- Carries a measuring camera above a moving punching head. Any shift between camera and punch becomes an error in the hole's position.
- Datum: the floor of a groove in the head's top plate; heights from there, y rearwards from the lens axis.
- The groove runs sideways, 20.05 mm wide and 3 mm deep, centred on y = 25. Two M4 screws come up through it at y = 20 and 30, 8 mm into the post.
- The camera's flat back lies at y = 15, from 64 to 109 mm high. It has M4 threads 7 mm deep at 76 and 98 mm, on the centre line.
- The post rises through an opening in a fixed cover. With the head's travel taken off, 23 mm of width and 28 mm behind the camera's back remain.
- Camera and lens weigh 155 g and are accelerated at 4.4 m/s². Their cable conduit pulls with up to 5 N, 133 mm above the datum. The camera looks down at a sheet 143 mm below the datum.
- 360 a year.

Stiffness decides here, as the camera must not lean when the conduit pulls. A solid 6061 bar, 18 mm wide and 20 mm deep, fits the cover's opening. The post is 109 mm high. Even if it reached up to the conduit, 5 N sideways would bend it only 5 × 133³ / (3 × 69,000 × 9,700) = 0.006 mm. Its end would also lean by 5 × 133² / (2 × 69,000 × 9,700) = 0.000066 rad. Over the 276 mm from there down to the sheet, this shifts the camera's view, and so the hole, by 0.000066 × 276 − 0.006 = 0.012 mm. Moving the camera itself takes only 0.7 N. Folded sheet would be lighter, but its bend angle would set where the camera looks.

The 20 mm depth fits the groove, which keeps the post square while two M4 screws pull it down. Their threads are 10 mm deep.

The camera is held from behind by two M4 × 16 screws. Counterbores 10 mm deep leave 10 mm under the heads, so 6 mm of thread enters the camera. The post is milled, tapped in a jig and tumbled.

The model, in FreeCAD:

```python
"""Camera post. z = 0 is the groove's floor; y = 0 is the post's middle, 25 mm behind the lens axis."""

import FreeCAD as App
import Part
from FreeCAD import Vector

ARM_TOP = 896
CAMERA_H = 45
CAMERA_Z = 977
CAMERA_SCREW_Z = (12, 34)
MOUNT_T = 20
POST_W = 18
POST_T = 20
POST_SUNK = 3
POST_PITCH = 10
CAMERA_GRIP = 10
POST_Z = ARM_TOP + MOUNT_T - POST_SUNK
FORE = Vector(0, -1, 0)
UP = Vector(0, 0, 1)
SIDES = (-1, 1)
PITCH = {3: 0.5, 4: 0.7, 5: 0.8, 6: 1, 8: 1.25, 10: 1.5, 12: 1.75}
CLEAR = {3: 3.4, 4: 4.5, 5: 5.5, 6: 6.6, 8: 9, 12: 13.5}
SINK = {4: 8, 5: 9.5, 6: 11, 8: 14.5}


def rods(spots, way, d, length):
    return [Part.makeCylinder(d / 2, length, spot, way) for spot in spots]


def tapped(spots, way, m, depth):
    """Blind threads, with the core hole three pitches deeper."""
    core = round(m - PITCH[m] + 0.001, 1)
    return rods(spots, way, m, depth) + rods(spots, way, core, depth + 3 * PITCH[m])


def sunk(spots, way, m, through, grip):
    """Counterbored holes for cap screws, which leave grip under the head."""
    return rods(spots, way, CLEAR[m], through) + rods(spots, way, SINK[m], through - grip)


POST_HOLES = [Vector(0, s * POST_PITCH / 2, 0) for s in SIDES]

part = Part.makeBox(POST_W, POST_T, CAMERA_Z + CAMERA_H - POST_Z, Vector(-POST_W / 2, -POST_T / 2, 0))
holes = tapped(POST_HOLES, UP, 4, 10)
holes += sunk([Vector(0, POST_T / 2, CAMERA_Z + z - POST_Z) for z in CAMERA_SCREW_Z], FORE, 4, POST_T, CAMERA_GRIP)
for hole in holes:
    part = part.cut(hole)

result = part.removeSplitter()
Part.show(result)
```
